Shaft and pinion in one, turned by a knob to drive a rack in a microscope's slide mover. Distances run inward from the housing's outer face.

- Rack: brass, module 0.3, 20 degrees, between 7.1 and 15.3 mm. Its pitch line is 1.92 mm from the shaft's axis. One turn should move it 10 to 12 mm.
- The shaft goes in from outside through a 4.7 mm bore.
- Bearings, 3.0 mm bore: a sleeve from -5.3 to 4.0 mm and a bush from 15.5 to 17.5 mm.
- A thrust collar, 3.0 mm bore, is pressed on between 4.0 and 4.8 mm and must butt against something solid.
- Knob: 3.0 mm bore, the shaft ending at -18 mm; a 1 mm cross pin at -14.5 mm.
- Loads: 0.3 N m at the stop, and 30 N down on the knob at -21 mm.
- Runs in grease. Yearly need: 1,500.

Twelve teeth of module 0.3 give π x 3.6 = 11.3 mm a turn. Twelve 20 degree teeth would be undercut, so I shift the profile outward by 0.4 module, which also suits the 1.92 mm centre distance. The shift lifts the root to 3.09 mm diameter, above the 2.97 mm journals and the 3.025 mm collar seat. The hob therefore runs out at both ends without touching them. Unshifted, the root would be 2.85 mm and the hob would cut into the journals.

The teeth are 4.4 mm across to pass the bore, and 10 mm long. Their outer end is the face the collar butts against.

I turn the shaft from tempered 42CrMo4 bar, then cross-drill and hob it. At 0.3 N m the tooth force is 300/1.8 = 167 N. The 30 N press acts 15.7 mm outside the sleeve and bends the journal to about 183 MPa. Tempered steel takes both with no later hardening to distort it. Both ends have 0.3 mm chamfers for assembly.

CAD program (CadQuery, mm):

```python
"""Y pinion."""

from math import acos, cos, degrees, pi, radians, sin, tan
import cadquery as cq

PLAY = 0.03  # running fits
LEAD_IN = 0.3
SHAFT_D = 3
GEAR_D = 4.4
PRESS = 0.025
SLEEVE_L = 5.3
WASHER_T = 0.5
SPIGOT_L = 4
THRUST_L = 0.8
TIP_L = 2.7
SHAFT_IN_KNOB = 12
TEETH_AT = SPIGOT_L + THRUST_L  # from the housing's face
KNOB_FLOAT = 0.2
KNOB_GAP = SLEEVE_L + WASHER_T + KNOB_FLOAT  # housing to knob
SHAFT_L = TEETH_AT + KNOB_GAP + SHAFT_IN_KNOB
CROSS_IN = 8.5
CROSS_D = 1
CROSS_ANGLE = 125
MODULE = 0.3
PRESSURE_ANGLE = 20
TEETH = 12
SHIFT = 0.4
PINION_L = 10


def polar(r, angle):
    return r * cos(radians(angle)), r * sin(radians(angle))


CROSS_Z, CROSS_WAY = -(TEETH_AT + KNOB_GAP + CROSS_IN), polar(1, CROSS_ANGLE)


def toothed(count, shift=0):
    """The section of a hobbed involute gear; the backlash is in its rack."""
    alpha, pitch_r = radians(PRESSURE_ANGLE), MODULE * count / 2
    half_tooth = (pi / 2 + 2 * shift * tan(alpha)) / count

    def involute(r):
        angle = acos(min(1, pitch_r * cos(alpha) / r))
        return r, degrees(half_tooth + tan(alpha) - alpha - tan(angle) + angle)

    side = [involute(r) for r in (pitch_r + (shift - 1) * MODULE, pitch_r + shift * MODULE, GEAR_D / 2)]
    (foot, foot_angle), (mid, mid_angle), (tip, tip_angle) = side
    root, step = foot - MODULE / 4, 360 / count
    wheel = cq.Workplane("XY").moveTo(*polar(foot, -foot_angle))
    for a in (step * i for i in range(count)):
        wheel = (
            wheel.threePointArc(polar(mid, a - mid_angle), polar(tip, a - tip_angle))
            .threePointArc(polar(tip, a), polar(tip, a + tip_angle))
            .threePointArc(polar(mid, a + mid_angle), polar(foot, a + foot_angle))
            .threePointArc(polar(root, a + step / 2), polar(foot, a + step - foot_angle))
        )
    return wheel.close()


def drive_shaft(teeth_l):
    """Both journals, the seat of the thrust collar and the hole for the knob's pin; the teeth start at z = 0."""
    journal = SHAFT_D - PLAY
    shaft = (
        cq.Workplane("XY", origin=(0, 0, -SHAFT_L))
        .circle(journal / 2)
        .extrude(SHAFT_L + teeth_l + TIP_L)
        .faces("<Z or >Z")
        .edges()
        .chamfer(LEAD_IN)
    )
    seat = cq.Workplane("XY").circle((SHAFT_D + PRESS) / 2).extrude(-THRUST_L)
    cross_hole = (
        cq.Workplane(cq.Plane(origin=(0, 0, CROSS_Z), xDir=(0, 0, 1), normal=(*CROSS_WAY, 0)))
        .circle(CROSS_D / 2)
        .extrude(SHAFT_D, both=True)
    )
    return shaft.union(seat).cut(cross_hole)


result = drive_shaft(PINION_L).union(toothed(TEETH, SHIFT).extrude(PINION_L))
```
